Two motor drivers stand back to back in a robot's side housing and need a common mount that also draws off their heat. Heights are from the floor.

1. Each driver's base is 150 mm long and 97 high, with its lower edge at 10 mm. Two holes for M4 screws are 140 mm apart at half its height.
2. One driver is rated 2 × 15 A, the other 2 × 5 A. Together they weigh about 0.7 kg.
3. Their plugs point upward and must stay free.
4. The housing is 163 mm long inside.
5. The floor is 2 mm aluminium sheet, reached with a screwdriver from below.
6. The housing is closed, without a fan.
7. Quantity: 200 a year.

With no fan, heat has to leave through metal. One plate between the two bases touches both over their full area and leads to the floor through its foot. Aluminium 5052-H32, 2 mm thick, conducts well and folds without cracking; it stays uncoated, so that it adds no paint to the joints.

The plate is 152 mm long and 107 high, so it ends level with the drivers' tops and leaves the plugs clear. At each end 5.5 mm remains to the housing.

Both drivers share the same two screws, which pass through 4.5 mm holes at 58.5 mm height.

The foot, 27 mm long over the bend, carries two M5 clinch nuts 100 mm apart, for screws from under the floor. The nuts rise to 4 mm, and the driver above them starts at 10.

CAD program (build123d, mm):

```python
"""Driver plate. Spreads the heat of two drivers; it stands in x = 0 with its foot toward +x."""

from build123d import *

CLEAR = {3: 3.4, 4: 4.5, 5: 5.5, 6: 6.6}
CLINCH_HOLE = 6.4
SHEET = 2
BEND_R = 2
FLOOR_Z = 82
FLOOR_TOP = FLOOR_Z + SHEET
DRIVER = (31, 150, 97)
DRIVER_Z = 94
DRIVER_PITCH = 140
PLATE_FOOT, PLATE_SCREW = 26, (16, 50)
SIDES = (-1, 1)
UP = (0, 0, 1)
RIGHT = (1, 0, 0)
REAR = (0, 1, 0)
HANGING = (Align.CENTER, Align.CENTER, Align.MAX)


def at(x=0, y=0, z=0, up=UP, along=None):
    """A place whose z points along up, and whose x points along along."""
    return Plane((x, y, z), x_dir=along or (REAR if abs(up[0]) > 0.5 else RIGHT), z_dir=up).location


def outline(corners, plane=Plane.XY):
    """A sketch through corners (x, y), or (x, y, radius) where they are rounded."""
    ring = [c[:2] for c in corners]
    if sum(a[0] * b[1] - a[1] * b[0] for a, b in zip(ring, ring[1:] + ring[:1])) < 0:
        ring.reverse()
    with BuildSketch(plane) as sketch:
        Polygon(*ring, align=None)
        for x, y, *radius in corners:
            if radius and radius[0]:
                fillet(sketch.vertices().sort_by_distance((x, y, 0))[0], radius[0])
    return sketch.sketch


def band(points, width, radius=0):
    """The corners of a band along points (x, y), or (x, y, radius of its middle); with an inner bend radius, the section of a bent sheet."""
    ways = [(Vector(b[:2]) - Vector(a[:2])).normalized() for a, b in zip(points, points[1:])]
    left, right = [], []
    for (x, y, *middle), a, b in zip(points, ways[:1] + ways, ways + ways[-1:]):
        shift = Vector(-a.Y - b.Y, a.X + b.X) * (width / 2 / (1 + a.dot(b)))
        inner = middle[0] - width / 2 if middle else radius
        turn = a.cross(b).Z if inner else 0
        radii = (inner, inner + width) if turn > 0 else (inner + width, inner) if turn < 0 else (0, 0)
        left.append((x + shift.X, y + shift.Y, radii[0]))
        right.append((x - shift.X, y - shift.Y, radii[1]))
    return right + left[::-1]


def bore(places, d, depth, lead=0):
    """Flat-bottomed holes that go in against the z of a place, or of several, with a lead-in at the mouth."""
    with Locations(places):
        Cylinder(d / 2, depth, align=HANGING, mode=Mode.SUBTRACT)
        if lead:
            Cone(d / 2, d / 2 + lead, lead, align=HANGING, mode=Mode.SUBTRACT)


with BuildPart() as plate:
    run = [(PLATE_FOOT, SHEET / 2), (0, SHEET / 2), (0, DRIVER_Z + DRIVER[2] - FLOOR_TOP)]
    extrude(outline(band(run, SHEET, BEND_R), Plane.XZ), amount=DRIVER[1] / 2 + 1, both=True)
    for s in SIDES:
        bore(at(PLATE_SCREW[0], s * PLATE_SCREW[1], SHEET), CLINCH_HOLE, SHEET)
        bore(at(SHEET / 2, s * DRIVER_PITCH / 2, DRIVER_Z + DRIVER[2] / 2 - FLOOR_TOP, RIGHT), CLEAR[4], SHEET)

result = plate.part
```
